- Driven gear in the hand drive of a honey extractor. It turns loosely on an upright 10 mm shaft and drives it through a freewheel.
- Datum: the point on the shaft's axis level with the crank shaft.
- Mating wheel: 21 teeth, normal module 2, pressure angle 20 degrees, left-handed helix of 30 degrees, 10 mm wide. Its shaft is horizontal, at 90 degrees to this one and 38.4 mm away. The pinion must turn three times as fast.
- Freewheel: an 18 mm ring below, with two opposite teeth that fill a 6 mm wide gap and reach 2 mm into the pinion. Its body ends 11.4 mm below the datum. One face of each tooth is steep, the other a 30 degree ramp.
- A retaining clip lies 5.6 mm above the datum and takes the thrust.
- Peak load: 8.5 Nm, with 1,050 N upward.
- Food-grade grease; 300 rpm; 1,500 a year.

Three times the wheel's speed means seven teeth, and shafts at 90 degrees with a 30 degree wheel mean a 60 degree helix of the same hand. That makes the pitch diameter 2 x 7 / cos 60° = 28 mm. The root is 23 mm, which leaves 6.5 mm of metal round the 10 mm bore.

Crossed gears touch at a point, so the flanks must be hard: 16MnCr5, case-hardened, with the bore ground afterwards. At so steep a helix the part is really a seven-start worm, and I have it chased on the lathe that turns the blank.

The toothed part is 11 mm long and ends just under the clip. Below it an 18 mm hub, as wide as the freewheel ring, runs down 5.5 mm. A slot 6 mm wide and 2.5 mm deep is milled straight across its end. It takes both driving teeth with 0.5 mm to spare in depth, and stays 3 mm clear of the gear teeth.

The model, in CadQuery:

```python
"""Pinion. The gap across its lower end takes the dog's two teeth."""

from math import acos, atan, cos, degrees, pi, radians, sin, tan
import cadquery as cq

MODULE = 2
PRESSURE_ANGLE = 20
BACKLASH = 0.15
WHEEL_HELIX = 30
PINION_TEETH, PINION_HELIX, PINION_W, PINION_HUB_D, PINION_HUB_L = 7, 90 - WHEEL_HELIX, 11, 18, 5.5  # a seven-start worm: the steep helix makes it large and its flanks flat
AXLE_H = 50
JOURNAL_D = 10
PINION_H = AXLE_H - PINION_W / 2 - PINION_HUB_L
DOG_D = 18
GAP_W = 6
GAP_DEPTH = 2.5


def slope(angle):
    return tan(radians(angle))


def polar(radius, angle):
    return radius * cos(radians(angle)), radius * sin(radians(angle))


def tooth_angle(teeth, helix, radius):
    """Half the angle that an involute tooth takes up at this radius."""
    r, pressure = MODULE * teeth / cos(radians(helix)) / 2, atan(slope(PRESSURE_ANGLE) / cos(radians(helix)))
    roll = acos(r * cos(pressure) / radius)
    return degrees(pi / 2 / teeth - BACKLASH / 4 / r + tan(pressure) - pressure - tan(roll) + roll)


def helical_teeth(teeth, helix, width, phase):
    """Left-handed teeth from z = -width / 2 to width / 2; in the middle plane one stands at the angle phase."""
    r = MODULE * teeth / cos(radians(helix)) / 2
    root, tip, twist = r - 1.25 * MODULE, r + MODULE, -degrees(width * slope(helix) / r)
    pitch = 360 / teeth

    def flank(angle, side):
        radii = [root + (tip - root) * k / 4 for k in range(5)]
        return [polar(radius, angle + side * tooth_angle(teeth, helix, radius)) for radius in radii]

    first = phase - twist / 2
    section = cq.Workplane("XY", origin=(0, 0, -width / 2)).moveTo(*flank(first, -1)[0])
    for i in range(teeth):
        angle = first + i * pitch
        low, high = flank(angle, -1), flank(angle, 1)
        section = (
            section.spline(low[1:], includeCurrent=True)
            .threePointArc(polar(tip, angle), high[-1])
            .spline(high[-2::-1], includeCurrent=True)
            .threePointArc(polar(root, angle + pitch / 2), flank(angle + pitch, -1)[0])
        )
    return section.close().twistExtrude(width, twist)


hub = cq.Workplane("XY", origin=(0, 0, -PINION_W / 2)).circle(PINION_HUB_D / 2).extrude(-PINION_HUB_L)
gap = cq.Workplane("XY", origin=(0, 0, PINION_H - AXLE_H)).box(2 * DOG_D, GAP_W, 2 * GAP_DEPTH)

result = (
    helical_teeth(PINION_TEETH, PINION_HELIX, PINION_W, 90)
    .union(hub)
    .faces(">Z")
    .workplane()
    .hole(JOURNAL_D)
    .cut(gap)
)
```
